A motorised hand splint needs a cuff that lies on the back of the forearm and anchors everything ahead of it; 500 are needed a year. Measured back from the front one of two M4 studs on the crown, the second stud is at 21 mm, and two 25 mm straps cross at 0 and 53 mm. Each strap is held by 8 mm eyelets with an 8.5 mm body, rolled 29° (front) and 28° (rear) from the crown on one side and 45° on the other. A straight bar 13 mm wide is clamped on top by the studs, against a plate of 45 × 12 mm underneath, and brings up to 11.4 N m of bending. The arm with its 4 mm padding is a cone of 6° half angle, about 38 mm in radius at the front strap and 44 mm at the rear. The cuff may reach from 35 mm ahead of the front stud to 90 mm behind it. It is worn indoors and wiped clean between patients.

The cuff has to spread a bending load over a tapering arm and stay light. A cone unrolls flat, so I cut it from 1 mm aluminium 5052 by laser and roll it. This alloy takes the rolling without cracking, and powder coat gives a surface that wipes clean.

The crown stays flat for 10 to 13 mm of its width, so that the clamped bar has a seat instead of a line contact. From there the flanks reach about 128° round each side at the widest point. The underside stays open for the arm, and the straps close it. All corners of the outline are rounded, because they lie near skin.

The shell is 107 mm long on the crown. Its two stud holes are 4.3 mm. The sheet itself need not resist the full bending between the studs, since bar and plate clamp it from both sides. The four eyelet holes are 8.6 mm, made after rolling so that they stay round and in place.

The model, in build123d:

```python
"""Forearm shell. x runs toward the fingers, with the front stud at x = -103; z points out of the arm, with the crown's outside at z = 0."""

import math
from build123d import *

FOREARM = (270, -6, 0.8)
SHELL_T = 1
SHELL_BLANK = [(-76, 0), (-77, 22), (-84, 50), (-96, 92), (-146, 106), (-176, 96), (-181, 50), (-183, 22), (-183, 0)], [60, 100, 14, 60, 18, 200, 300]
SPINE_KNOBS = [-124, -103]
STUD_HOLE = 4.3
STRAP_X = [-156, -103]
EYELET_ANGLE = [28, 29]
FAR_EYELET = 45
EYELET_PUNCH = 8.6
DOWN = (Align.CENTER, Align.CENTER, Align.MAX)


def tan(angle):
    return math.tan(math.radians(angle))


def rounded_path(corners, radii, closed=False):
    """Straights and arcs along a row of corners, with one radius for each corner that has two legs."""
    points = [Vector(c) for c in corners]
    points = [points[-1], *points, points[0]] if closed else points
    arcs = []
    for before, corner, after, radius in zip(points, points[1:], points[2:], radii):
        a, b = (before - corner).normalized(), (after - corner).normalized()
        half = math.radians(a.get_angle(b)) / 2
        crest = corner + (a + b).normalized() * (radius / math.sin(half) - radius)
        arcs.append((corner + a * (radius / math.tan(half)), crest, corner + b * (radius / math.tan(half))))
    edges, at = [], arcs[-1][2] if closed else points[0]
    for arc in arcs:
        edges += [Edge.make_line(at, arc[0]), Edge.make_three_point_arc(*arc)]
        at = arc[2]
    return edges if closed else [*edges, Edge.make_line(at, points[-1])]


def bore(diameter, depth, lead_in=0.0):
    """A flat-bottomed hole down from the present locations."""
    Cylinder(diameter / 2, depth, align=DOWN, mode=Mode.SUBTRACT)
    if lead_in:
        Cone(diameter / 2, diameter / 2 + lead_in, lead_in, align=DOWN, mode=Mode.SUBTRACT)


def from_above(z, points):
    return Locations(*((x, y, z) for x, y in points))


def cone_axis(cone):
    apex, angle, _ = cone
    return Axis((apex, 0, 0), (1, 0, -tan(angle)))


def cone_place(cone, roll):
    """Carries the crown to the flank of the splint that is rolled so far toward -y."""
    apex, angle, splay = cone
    swing = Rot(0, 0, -splay * math.copysign(1, angle) * math.copysign(1, roll))
    return Pos(apex, 0, 0) * swing * Location((0, 0, 0), cone_axis(cone).direction, roll) * Pos(-apex, 0, 0)


def cone_plane(cone, x, roll, height=0):
    """Tangent plane of the splint at x along the crown; its x runs along the arm."""
    return Plane(cone_place(cone, roll) * Pos(x, 0, height))


def wrapped(cone, x, girth, height):
    """Where the point (x, girth) of a flat blank lies on the splint's -y side."""
    apex, angle, splay = cone
    reach, fan = math.hypot(x - apex, girth), math.degrees(math.atan(girth / abs(x - apex)))
    if fan <= splay:
        return Vector(x, -girth, height)
    return cone_plane(cone, apex + math.copysign(reach, angle), (fan - splay) / abs(math.sin(math.radians(angle))), height).origin


def curled(skins, blank, onto, view, thickness):
    """The sheet under half a curved skin and its mirror image. onto lays half the flat blank on the skin, and view faces it."""
    flatten = lambda p: view.from_local_coords(tuple(view.to_local_coords(onto(p.X, max(p.Y, 0))))[:2])
    rim = [Edge.make_spline([flatten(edge @ (k / 8)) for k in range(9)]) for edge in blank]
    ends = [rim[-1] @ 1, rim[-1] @ 1 + view.y_dir, rim[0] @ 0 + view.y_dir, rim[0] @ 0]
    prism = Solid.extrude(Face(Wire([*rim, *Wire.make_polygon(ends, close=False).edges()])), view.z_dir * -100)
    halves = [face for skin in skins for face in (skin & prism).faces()]
    skin = Shell([*halves, *(face.mirror(Plane.XZ) for face in halves)])
    crest = skin.faces().sort_by(Axis.Z)[-1]
    return Solid.thicken(skin, -math.copysign(thickness, crest.normal_at().Z))


def cuff(cone, blank, height, thickness):
    """A sheet with a flat crown and flanks that are rolled to the cone, its outside at that height."""
    along = [x for x, _ in blank[0]]
    crown = Edge.make_line((min(along) - 30, 0, height), (max(along) + 30, 0, height))
    flank = Face.revolve(crown, 170, cone_axis(cone)).moved(cone_place(cone, 0))
    seam = crown.moved(cone_place(cone, 0))
    flat = Face(Wire.make_polygon([crown @ 0, crown @ 1, seam @ 1, seam @ 0]))
    view = cone_plane(cone, 0, 80 if cone == FOREARM else 50, height + 5)
    return curled([flat, flank], rounded_path(*blank), lambda x, girth: wrapped(cone, x, girth, height), view, thickness)


def eyelet_planes(height=0):
    """The two near eyelets, then the two far ones."""
    return [cone_plane(FOREARM, x, roll, height) for x, roll in zip(STRAP_X * 2, [*EYELET_ANGLE, -FAR_EYELET, -FAR_EYELET])]


with BuildPart() as shell:
    add(cuff(FOREARM, SHELL_BLANK, 0, SHELL_T))
    with Locations(*eyelet_planes(1)):
        bore(EYELET_PUNCH, 4)
    with from_above(0, [(x, 0) for x in SPINE_KNOBS]):
        bore(STUD_HOLE, SHELL_T)

result = shell.part
```
